All cables of a stone router reach the machine through two bulkhead inlets low on its bed. They need a shell that keeps dust and knocks off the wiring behind them.

- The shell sits on top of a 76.2 mm wide steel tube that runs along the bed, part of a weldment. Datum: that tube's centre line and top face.
- Inlet axes: 38 mm above the top face, one 8 mm outboard and the other 144 mm inboard of the centre line.
- Each inlet's flange is 140 × 43 mm, and its body reaches 20 mm behind the panel's face.
- Cables leave at the far end through a frame of 147 × 58 mm. Some cross from one inlet to the other side on the way.
- Moving drives pass overhead, 94 mm above the top face.
- Separate end plates carry the inlets and the frame.
- 20 a year.

The two end plates carry all the cut-outs, so the shell can be a plain length of tube. I take S235 rectangular tube, 304.8 × 76.2 mm with a 3.175 mm wall, and saw it to 200 mm. A folded box would need a seam and more welding.

The inlets are 152 mm apart, so their flanges span 152 + 140 = 292 mm, and the tube's width leaves about 6 mm at each side. Its height holds the 58 mm cable frame and stays 18 mm under the passing drives. The inlet axes then lie at mid-height.

The length gives the leads room behind the 20 mm inlet bodies to cross over before they reach the frame. Nothing is screwed into the walls, so they can be thin. The tube is welded to the bed where it rests. It needs no vent, because its end plates are open until the inlets go in.

The model, in CadQuery:

```python
"""Socket box. The origin is its middle, 38.1 mm above the top face of the bed's tube and 68.1 mm inboard of that tube's centre line; x points inboard, y along the bed, z up."""

import cadquery as cq

TUBE = 76.2
TUBE_R = 9.5
THIN_WALL = 3.175
SOCKET_BOX_W = 304.8
SOCKET_BOX_L = 200


def tube(plane, w, h, length, wall):
    """A length of rectangular tube, centred on the origin."""
    outer = cq.Workplane(plane).rect(w, h).extrude(length / 2, both=True)
    outer = outer.edges("|Y").fillet(TUBE_R)
    inner = cq.Workplane(plane).rect(w - 2 * wall, h - 2 * wall).extrude(length / 2, both=True)
    inner = inner.edges("|Y").fillet(TUBE_R - wall)
    return outer.cut(inner)


result = tube("XZ", SOCKET_BOX_W, TUBE, SOCKET_BOX_L, wall=THIN_WALL)
```
